- It closes the back of a small switch box and carries it on the upright of a truck's handle. Staff hit the stop switch in a hurry, so the box must not turn or slide.
- Datum: the upright's axis at the box's mid-height; y towards the box, x towards the truck's middle.
- Upright: steel tube, 25.4 mm outside, 2 mm wall, with an 11 mm hole facing the box at mid-height.
- A clamp half, 22 mm high, grips the tube from the far side, with two M3 screws 35 mm apart. The halves part at y 0.
- Switch box: 70 mm wide, 110 mm high, corner radius 6 mm, centred at x 13. Its open rim lies at y 26.5. Four 2.9 mm tapping screws enter it from the tube's side, at 61 x 101 mm.
- A 4 mm cable runs from the box into the tube.
- Indoors; 300 a year.

Lid, saddle and cable way lie close together here, so one ABS moulding replaces three pieces. All of it draws in one direction, along y.

The lid is a 2.5 mm plate with the box's outline. A saddle, 43 x 22 mm, reaches from it to the tube and stops 0.1 mm short of the tube's middle, so the screws clamp the tube before the halves meet. The saddle is hollow, with walls that draft thins from 2.5 mm at the lid to 2.1 mm at the open end, as a solid block 24 mm deep would sink and cool slowly. Material stays round the two screw holes, which take M3 inserts.

Friction alone might let a hard blow turn the box. A peg 10.6 mm across therefore enters the tube's 11 mm hole and ends 0.7 mm inside the wall. Its bore of about 7.8 mm leads the 4 mm cable through, so the cable never touches the hole's steel edge.

CAD program (CadQuery, mm):

```python
"""Box base. The switch box's back, with its saddle on the upright."""

import cadquery as cq

MOULD_DRAFT = 1
BAR_D = 25.4
BOX = (70, 28, 110)
BOX_X = 13
BOX_Y = 24
BOX_WALL = 2.5
BOX_SCREWS = (61, 101)
BOX_PEG = 10.6
BOX_PEG_L = 14
CLAMP_W, CLAMP_SCREWS, CLAMP_GAP = 22, 35, 0.1
CLEAR = {3: 3.4, 4: 4.5, 5: 5.5, 6: 6.6, 8: 9, 10: 11}


def across_y(y):
    """The plane at y with x to the right and z up; it faces -y, from the box towards the tube."""
    return cq.Workplane("XZ", origin=(0, y, 0))


def rounded(width, height, radius):
    return cq.Sketch().rect(width, height).vertices().fillet(radius)


BOX_RIM = BOX_Y + BOX_WALL
length = CLAMP_SCREWS + 8

plate = (
    across_y(BOX_RIM)
    .center(BOX_X, 0)
    .placeSketch(rounded(BOX[0], BOX[2], 6))
    .extrude(BOX_WALL)
)
saddle = (
    across_y(BOX_Y)
    .placeSketch(rounded(length, CLAMP_W, 4))
    .extrude(BOX_Y - CLAMP_GAP, taper=MOULD_DRAFT / 2)
)

# the saddle is hollow, but for a post around each clamp screw
posts = (
    across_y(BOX_Y)
    .pushPoints([(-length / 2, 0), (length / 2, 0)])
    .rect(16, 8)
    .extrude(BOX_Y, taper=MOULD_DRAFT / 2)
)
pocket = (
    across_y(BOX_Y)
    .placeSketch(rounded(length - 5, CLAMP_W - 5, 1.5))
    .extrude(BOX_Y, taper=-MOULD_DRAFT / 2)
    .cut(posts)
)
tube = cq.Workplane("XY").cylinder(2 * CLAMP_W, BAR_D / 2)

# a hollow peg takes the leads into the tube
peg = across_y(BOX_Y).circle(BOX_PEG / 2).extrude(BOX_PEG_L, taper=MOULD_DRAFT / 2)
bore = (
    across_y(BOX_RIM)
    .circle((BOX_PEG - 2.8) / 2)
    .extrude(BOX_PEG_L + BOX_WALL + 1, taper=MOULD_DRAFT / 2)
)

# ZX faces +y, so the clamp screws' holes narrow towards the box
clamp_holes = (
    cq.Workplane("ZX")
    .pushPoints([(0, -CLAMP_SCREWS / 2), (0, CLAMP_SCREWS / 2)])
    .circle(4 / 2)
    .extrude(BOX_Y, taper=MOULD_DRAFT / 2)
)
box_holes = (
    across_y(BOX_RIM)
    .center(BOX_X, 0)
    .rarray(*BOX_SCREWS, 2, 2)
    .circle(CLEAR[3] / 2)
    .extrude(BOX_WALL)
)

result = (
    plate.union(saddle)
    .cut(pocket)
    .cut(tube)
    .union(peg)
    .cut(bore)
    .cut(clamp_holes)
    .cut(box_holes)
)
```
